Each swinging arm of a steady rest turns in a 180 mm wide slot in the body. A strip across the slot's top must hold a felt lip against the arm's round hub, to keep chips and coolant out.

- Datum: the upper arm's pivot axis; the lower arm is its mirror image. The hub has a radius of 258 mm and swings 30°.
- The strip lies on a shelf 261 mm above the axis, from 22 mm behind it to 18 mm ahead. Behind the shelf is a step 19 mm high, which the strip may not overtop.
- On each side of the slot there are 70 mm of steel to fix to. The body is 320 mm wide.
- Ahead of the shelf the body slopes down at 30°. Chips should slide off that way.
- The felt is 6 mm thick and should be pressed about 1 mm at the hub's crown.
- 20 a year, always wet with coolant.

The hub's crown passes 261 − 258 = 3 mm under the shelf. To press 6 mm felt by 1 mm, the felt must reach 4 mm below it, so its seat is milled 2 mm deep into the strip's underside. The seat is 180 mm wide, like the slot, and its end shoulders keep the felt from shifting sideways. It is open at the front, where the closing arm drags the felt, so the felt is also glued in.

The strip is 320 mm long, 40 mm deep and 16 mm high, which stays 3 mm below the step behind. Its front is bevelled down to a 3 mm edge at about 34°, close to the body's own slope, so chips slide off over it. Above the felt, the seat leaves 1 mm of that edge.

Brass C360 doesn't rust in coolant and cuts easily. Flat bar of the finished width and height is sawn to length, and only seat and bevel are milled. Six countersunk M6 screws hold the strip, three on each side of the slot: two through the flat top and one square to the bevel. None stands proud.

The model, in CadQuery:

```python
"""Outer wiper, as it lies over the upper arm.

The origin is the middle of the underside's rear edge, 22 mm behind the pivot axis and 261 mm above it.
X points ahead, Y up and Z along the strip.
Only BROW and OUTER_X are measured from elsewhere: a point 1080 mm behind the pivot axis and 450 mm below it.
"""

import cadquery as cq

WIDTH = 320
GAP = 180
FACE = WIDTH / 2
BROW = (1098, 711)
OUTER_X = 1058
OUTER_H = 16
OUTER_FLAT = 21
SEAL_SEAT = 2
OUTER_W = BROW[0] - OUTER_X
OUTER_SECTION = [(0, 0), (OUTER_W, 0), (OUTER_W, 3), (OUTER_FLAT, OUTER_H), (0, OUTER_H)]

BEVEL_LOW, BEVEL_HIGH = OUTER_SECTION[2], OUTER_SECTION[3]
BEVEL_MID = ((BEVEL_LOW[0] + BEVEL_HIGH[0]) / 2, (BEVEL_LOW[1] + BEVEL_HIGH[1]) / 2, 0)
BEVEL_OUT = (BEVEL_HIGH[1] - BEVEL_LOW[1], BEVEL_LOW[0] - BEVEL_HIGH[0], 0)

# both planes have their local x along the length of the wiper
top = cq.Workplane("ZX", origin=(OUTER_FLAT / 2, OUTER_H, 0))
bevel = cq.Workplane(cq.Plane(origin=BEVEL_MID, xDir=(0, 0, 1), normal=BEVEL_OUT))

wiper = (
    cq.Workplane("XY")
    .polyline(OUTER_SECTION)
    .close()
    .extrude(FACE, both=True)
    .cut(cq.Workplane("XY").box(GAP, 2 * SEAL_SEAT, GAP))  # seat of the felt lip
    .copyWorkplane(top)
    .pushPoints([(-151, 0), (-102, 0), (102, 0), (151, 0)])
    .cskHole(6.6, 13.5, 90)
    .copyWorkplane(bevel)
    .pushPoints([(-126, 0), (126, 0)])
    .cskHole(6.6, 13.5, 90)
)

result = wiper
```
